A tall rear door of a switchgear cabinet turns between two horizontal rails, one at its foot and one at its head. One design should serve both places; that makes 240 a year.

Datum: the rail's mid-height, the section's centre line, and the door's outer face, with y running into the cabinet.

- The section is 559 mm wide. Posts stand at x = 250.5 to 275.5 on both sides, their faces at y = 30. The rail joins them permanently.
- Hinge axis: x = 262.5, y = 13. The pins are 6 mm in diameter. The upper pin drops in from above, right through the rail. The lower one is fixed to the door and stands on the rail by a shoulder 7.9 mm in diameter.
- The door's edge runs 22 mm from the rail's mid-height at the foot and 22.5 mm at the head. On the far side, the floor leaves 22.8 mm and the roof a little more.
- The door weighs about 32 kg, all of it on the lower rail.
- Three screws into the post opposite the hinge hold the door shut. It has no latch.

The rail is a hinge bearing and a cross-tie in one. I fold it from 2 mm DC01 as a channel 40 mm high and 558 mm long, with both flanges 30 mm deep. The flange edges then land on the posts and are welded there.

The height leaves at least 2 mm to the door and at least 2.8 mm to floor or roof. Because the channel is symmetrical about its mid-height, one piece serves at head and foot.

A 6.3 mm hole goes through both flanges at the hinge axis. The upper pin is thus guided at two points 38 mm apart. Below, the door's 310 N rests on the upper flange between the web and the post behind it, so that 2 mm flange is held on both sides of the load.

A 13 × 7 mm slot pierces the flanges near the other end. It is a keeper for a latch rod, which this door does not have. The slot does no work here and should be left out before the rail is made.

The part in CadQuery (millimetres):

```python
"""Narrow rear rail."""

import cadquery as cq

NARROW = 559
TRIM_T = 2
POST_Y = 30
RAIL_H = 40
PIVOT_IN = 17
PIVOT_Y = 13
PIVOT_D = 6
LATCH_IN = 21
LATCH_Y = 14
LATCH_ROD_D = 6
KEEPER_W = 13

width = NARROW
length = width - 1
bend_radius = TRIM_T

inside = (
    cq.Workplane("XY", origin=(0, TRIM_T, 0))
    .box(length, POST_Y - TRIM_T, RAIL_H - 2 * TRIM_T, centered=(True, False, True))
    .edges("|X and <Y")
    .fillet(bend_radius)
)

channel = (
    cq.Workplane("XY")
    .box(length, POST_Y, RAIL_H, centered=(True, False, True))
    .edges("|X and <Y")
    .fillet(bend_radius + TRIM_T)
    .cut(inside)
)

pivot_hole = (
    cq.Workplane("XY")
    .center(width / 2 - PIVOT_IN, PIVOT_Y)
    .circle((PIVOT_D + 0.3) / 2)
    .extrude(RAIL_H / 2, both=True)
)

keeper_slot = (
    cq.Workplane("XY", origin=(LATCH_IN - width / 2, LATCH_Y, 0))
    .box(KEEPER_W, LATCH_ROD_D + 1, RAIL_H)
    .edges("|Z")
    .fillet(0.5)
)

result = channel.cut(pivot_hole).cut(keeper_slot)
```
